Each outlet of a plastic beer tank needs a short permanent neck that a removable fitting can be clamped to. The tank's wall is 5 mm HDPE, with a 32 mm hole coned at 45° a side to 41 mm at the surface; no crevice may remain inside. The outer end is a DIN 32676 DN32 clamp face: 50.5 mm flange, 2.85 mm rim, 20° back, gasket groove on a 43.5 mm circle. The clamp's jaws close to a 42 mm opening behind the flange, and its knob reaches 17 mm back from the face, with fingers round it. Loads are 18 kPa of beer and 50 N sideways, 235 mm beyond the face. Three go on a tank, 1,800 a year, washed at 60 °C.

It has to fuse with the tank, so it is HDPE. With 1,800 a year and a grooved sealing face, injection moulding pays: the cavity splits along the axis, and one side core forms face, groove and bore together, so no parting line crosses the seal.

The inner end is a 45° cone, 4.5 mm deep, that centres itself in the seat. Heated and pressed in, it fuses from the bore outward.

The neck is 39 mm across, which leaves 1.5 mm inside the jaws and a wall of 3.5 mm at the face. The sideways pull gives 50 × 261 = 13 N m at the tank, or about 4 MPa in the neck. It flares to 41 mm over the last 2 mm to meet the seat's edge.

From face to wall it is 26 mm long, so 9 mm stays free behind the knob, room for fingertips. The bore is 32 mm at the face, with 1° of draft.

The model, in CadQuery:

```python
"""Ferrule."""

from math import radians, sqrt, tan
import cadquery as cq

FLANGE_R, FLANGE_RIM, FLANGE_BACK = 50.5 / 2, 2.85, 20
GROOVE_R, GROOVE_DEPTH, GROOVE_ROOT = 43.5 / 2, 1.6, 1.2
BORE_R = 32 / 2
FERRULE_L, FERRULE_R = 26, 19.5
WELD_R, WELD_FLARE = 20.5, 2
WELD_H = WELD_R - BORE_R
DRAFT = 1


def slope(angle):
    return tan(radians(angle))


def flange_t(r):
    return FLANGE_RIM + (FLANGE_R - r) * slope(FLANGE_BACK)


# Groove for the gasket's bead: 45 degree flanks and a round root
mouth = GROOVE_DEPTH + GROOVE_ROOT * (sqrt(2) - 1)
root_x = GROOVE_ROOT / sqrt(2)
root_z = mouth - root_x

end = FERRULE_L + WELD_H

# The clamp face is on z = 0
result = (
    cq.Workplane("XZ")
    .moveTo(BORE_R, 0)
    .lineTo(GROOVE_R - mouth, 0)
    .lineTo(GROOVE_R - root_x, root_z)
    .threePointArc((GROOVE_R, GROOVE_DEPTH), (GROOVE_R + root_x, root_z))
    .lineTo(GROOVE_R + mouth, 0)
    .lineTo(FLANGE_R, 0)
    .lineTo(FLANGE_R, FLANGE_RIM)
    .lineTo(FERRULE_R, flange_t(FERRULE_R))
    .lineTo(FERRULE_R, FERRULE_L - WELD_FLARE)
    .lineTo(WELD_R, FERRULE_L)
    .lineTo(BORE_R, end)
    .lineTo(BORE_R - end * slope(DRAFT), end)
    .close()
    .revolve(360, (0, 0, 0), (0, 1, 0))
    .edges(cq.selectors.NearestToPointSelector((0, 0, flange_t(FERRULE_R))))
    .fillet(1)
)
```
